Background: a 150 kg cargo drone stands on four carbon legs. This part fixes a leg's top under the body's lower deck. Datum: the point where the leg's axis meets the deck's underside.

- The leg is a 35 x 31 mm tube, leaning outboard 20° from vertical. A 4.1 mm rivet hole is drilled in its side, at 90° to the lean and on the left as seen from outboard, 66 mm down the axis.
- Four M5 bolts come down through the deck, upright, on a 34 mm square round the datum. They reach 10 mm below it.
- An 8 mm hose runs from the deck down inside the leg.
- A hard landing brings 1.1 kN upward and about 110 N m of bending.
- An engine cradle's edge stands 33 mm inboard, 20 to 26 mm below the deck.
- The joint to the leg is permanent. 160 a year, outdoors.

Only the top face is out of line with the leg, so the part can be turned round the leg's axis and then milled once across the top at 20°. That avoids a welded bracket, and the angle comes from one cut. The material is 6061, anodised.

The leg goes 60 mm into a 35.1 mm bore, glued and held by a blind rivet. It stops on a shoulder whose 25 mm hole lets the hose through. The boss is 42 mm outside; at the shoulder 110 N m gives 110,000 / 3,726 mm³ = 30 MPa.

The head is 67 mm across, so the bolts on their 34 mm square have metal all round. It passes the cradle's edge with under 5 mm to spare. The tilted cut leaves it about 12 mm thick on the low side. The M5 holes are square to the cut face, drilled 15 mm and tapped 12 mm, and the ones on the low side still end over 3 mm above the leg's bore.

CAD program (CadQuery, mm):

```python
"""Leg socket, with its origin at the datum: z runs up the leg's axis, 20 degrees off vertical, and x points outboard."""

import math
import cadquery as cq

PITCH = {3: 0.5, 4: 0.7, 5: 0.8, 6: 1, 8: 1.25}


def sin(a):
    return math.sin(math.radians(a))


def cos(a):
    return math.cos(math.radians(a))


def corners(x, y):
    return [(x, y), (-x, y), (-x, -y), (x, -y)]


BOND = 0.1
LEG_D = 35
RIVET_HOLE = 4.1
SPLAY = 20
LEG_BOSS_D, LEG_SEAT, LEG_SOCKET_L, LEG_RIVET, LEG_BOLTS = 42, 24, 84, -66, corners(17, 17)  # leg sockets
LEG_SOCKET_OUT = [(-LEG_SOCKET_L, LEG_BOSS_D - 2), (1 - LEG_SOCKET_L, LEG_BOSS_D), (-LEG_SEAT, LEG_BOSS_D), (-LEG_SEAT, 65), (1 - LEG_SEAT, 67), (13, 67)]
LEG_SOCKET_IN = [(-LEG_SOCKET_L, LEG_D + BOND + 1), (0.5 - LEG_SOCKET_L, LEG_D + BOND), (-LEG_SEAT, LEG_D + BOND), (-LEG_SEAT, 25), (13, 25)]
BOLT_D, BOLT_DEPTH, BOLT_THREAD = 5, 15, 12  # thread: tapped length


def turned(outside, inside):
    """A round piece from two lists of (place along the axis, diameter)."""
    points = [(d / 2, s) for s, d in outside + inside[::-1]]
    return cq.Workplane("XZ").polyline(points).close().revolve(360, (0, 0), (0, 1))


def make_leg_socket():
    top = cq.Plane(origin=(0, 0, 0), xDir=(cos(SPLAY), 0, -sin(SPLAY)), normal=(sin(SPLAY), 0, cos(SPLAY)))
    above = cq.Workplane(top).rect(120, 120).extrude(60)

    # a blind thread goes on at its core size
    threads = cq.Workplane(top).pushPoints(LEG_BOLTS).circle(BOLT_D / 2).extrude(-BOLT_THREAD)
    cores = cq.Workplane(top).pushPoints(LEG_BOLTS).circle((BOLT_D - PITCH[BOLT_D]) / 2).extrude(-BOLT_DEPTH)

    rivet = (
        cq.Workplane("XZ", origin=(0, -LEG_BOSS_D / 2 - 0.4, LEG_RIVET))
        .circle(RIVET_HOLE / 2)
        .extrude(-5.8)
    )
    return turned(LEG_SOCKET_OUT, LEG_SOCKET_IN).cut(above).cut(threads).cut(cores).cut(rivet)


result = make_leg_socket()
```
